Three planets with 30 teeth, module 1, 20° and 16 mm wide, on a 60 mm circle and centred at z = 0, are driven by this gear, which turns at 300 r/min and carries 20 N m in a stop. A carrier's hub, 16.03 mm across, enters it from z = −8.5 to 7.5 with a key 5 mm wide whose top is 10 mm from the axis; a 25 × 37 × 7 mm ball bearing supports it at z = 10.5 to 17.5. A faster shaft runs through it, 7 mm across up to z = 12, 18 mm from z = 14 and 22.5 mm from z = 21.5. It slides into mesh with its +z end first and runs in grease; 800 are needed a year, and the shop cannot grind teeth.

The centre distance of 30 mm gives 30 teeth. In a stop each mesh carries 20 / (3 × 0.015) = 444 N, so I use 16MnCr5, hobbed and case-hardened. The teeth are cut 0.025 mm thin to leave room for quench distortion. Only the bore and the bearing journal are ground.

The teeth are 17 mm wide, a little more than the planets, and chamfered by 1 mm at the end that enters the mesh. The bearing's shoulder is 27.4 mm, just under the 27.5 mm root, so the hob runs out over it.

The 16 mm bore takes the carrier's hub. Its keyway leaves 3.1 mm to the tooth roots. Beyond the teeth the bore opens to 21 mm, which clears the 18 mm shaft by 1.5 mm all round. A circlip groove behind the bearing keeps it in place.

CAD program (build123d, mm):

```python
"""Second sun. Hollow, so that the input shaft passes through it. Origin: the middle of the teeth."""

from math import acos, cos, degrees, dist, radians, sin, tan
from build123d import *

EDGE = 0.5
FINE = 0.3
BEARING_FIT = 0.01
SHAFT_CLIP = {10: (9.6, 1.1, 1.0, 1.8, 3.3), 20: (19, 1.3, 1.2, 2.6, 4.0), 25: (23.9, 1.3, 1.2, 3.0, 4.4)}
SUN_BORE, SUN_SEAT, SUN_BEARING_W = SUN_BEARING = (25, 37, 7)  # 6805
PIN2_D, PLANET2_BORE, FACE2 = NEEDLES2 = (10, 13, 16)
PRESSURE_ANGLE = 20
BACKLASH = 0.025  # off each tooth's thickness, as room for quench distortion
MODULE2 = 1.0
SUN2_TEETH = 30
SUN2_D = MODULE2 * (SUN2_TEETH + 2)
CARRIER_HUB = 16
KEY_W = 5
KEYWAY_TOP = 10.3
SUN2_W, SUN2_SHOULDER, SUN2_STEP, SUN2_JOURNAL, SUN2_RECESS = FACE2 + 1, 27.4, 2, 10, 21


def broken(corners):
    """Corners (diameter, z) or (diameter, z, chamfer) of a turned section, as points (radius, z)."""
    points, out = [(c[0] / 2, c[1]) for c in corners], []
    for k, (corner, here) in enumerate(zip(corners, points)):
        if len(corner) == 2:
            out.append(here)
            continue
        for there in (points[k - 1], points[(k + 1) % len(points)]):
            share = corner[2] / dist(here, there)
            out.append(tuple(a + (b - a) * share for a, b in zip(here, there)))
    return out


def half_section(corners):
    """The half section of a turned piece, to revolve about Z."""
    with BuildSketch(Plane.XZ) as section:
        Polygon(*broken(corners), align=None)
    return section.sketch


def with_stock(corners, tips, stock):
    """A gear's half section with stock on the tips, which its toothed outline trims."""
    return half_section([(tips + stock, c[1], *(v + abs(stock) / 2 for v in c[2:])) if c[0] == tips else c for c in corners])


def ring_section(bore, outside, z0, z1):
    return half_section([(bore, z0), (outside, z0), (outside, z1), (bore, z1)])


def clip_groove(shaft, z):
    floor, width = SHAFT_CLIP[shaft][:2]
    return ring_section(floor, shaft + 1, z, z + width)


def polar(radius, angle):
    return radius * cos(radians(angle)), radius * sin(radians(angle))


def flank(module, teeth, shift, thinner, inner, outer):
    """Points (radius, angle from the tooth's middle) along an involute flank between two diameters."""
    alpha, pitch = radians(PRESSURE_ANGLE), module * teeth / 2
    base = pitch * cos(alpha)
    half = radians(90 / teeth) + (shift * module * tan(alpha) - thinner / 2) / pitch + tan(alpha) - alpha
    start = max(inner / 2, base)
    radii = [start + (outer / 2 - start) * share for share in (0, 0.08, 0.3, 0.6, 1)]
    return [(r, degrees(half - tan(acos(base / r)) + acos(base / r))) for r in radii]


def toothed(side, teeth, root, turn=0):
    """A toothed outline patterned from one tooth and its gap, with the middle of a tooth at the angle turn."""
    tip, foot, step = side[-1][0], side[0][1], 360 / teeth
    rising, falling = ([polar(r, way * a) for r, a in side] for way in (-1, 1))
    with BuildLine(mode=Mode.PRIVATE) as tooth:
        Spline(*rising)
        ThreePointArc(rising[-1], (tip, 0), falling[-1])
        Spline(*falling[::-1])
        if root / 2 < side[0][0]:
            Line(polar(root / 2, -foot), rising[0])
            Line(falling[0], polar(root / 2, foot))
        ThreePointArc(*[polar(root / 2, a) for a in (foot, step / 2, step - foot)])
    return Face(Wire([edge.rotate(Axis.Z, turn + k * step) for k in range(teeth) for edge in tooth.edges()]))


def gear(module, teeth, shift):
    """A spur gear's outline, with a tooth on +x."""
    tips = module * (teeth + 2 + 2 * shift)
    root = tips - 4.5 * module
    return toothed(flank(module, teeth, shift, BACKLASH, root, tips), teeth, root)


def tooth_gaps(outline, tips):
    """What the hob takes from a blank."""
    with BuildSketch() as gaps:
        Circle(tips / 2 + 1)
        add(outline, mode=Mode.SUBTRACT)
    return gaps.sketch


SUN2_SEAT = SUN2_W / 2 + SUN2_STEP
SECOND_SUN_SECTION = [
    (CARRIER_HUB, -SUN2_W / 2, EDGE), (SUN2_D, -SUN2_W / 2), (SUN2_D, SUN2_W / 2, MODULE2), (SUN2_SHOULDER, SUN2_W / 2),
    (SUN2_SHOULDER, SUN2_SEAT), (SUN_BORE + BEARING_FIT, SUN2_SEAT),
    (SUN_BORE + BEARING_FIT, SUN2_SEAT + SUN2_JOURNAL, FINE), (SUN2_RECESS, SUN2_SEAT + SUN2_JOURNAL, FINE),
    (SUN2_RECESS, SUN2_W / 2), (CARRIER_HUB, SUN2_W / 2)]

with BuildPart() as sun:
    revolve(with_stock(SECOND_SUN_SECTION, SUN2_D, 1), Axis.Z)
    extrude(tooth_gaps(gear(MODULE2, SUN2_TEETH, 0), SUN2_D), SUN2_W / 2, both=True, mode=Mode.SUBTRACT)
    revolve(clip_groove(SUN_BORE, SUN2_SEAT + SUN_BEARING_W), Axis.Z, mode=Mode.SUBTRACT)
    Box(KEYWAY_TOP, KEY_W, SUN2_W, align=(Align.MIN, Align.CENTER, Align.CENTER), mode=Mode.SUBTRACT)

result = sun.part
```
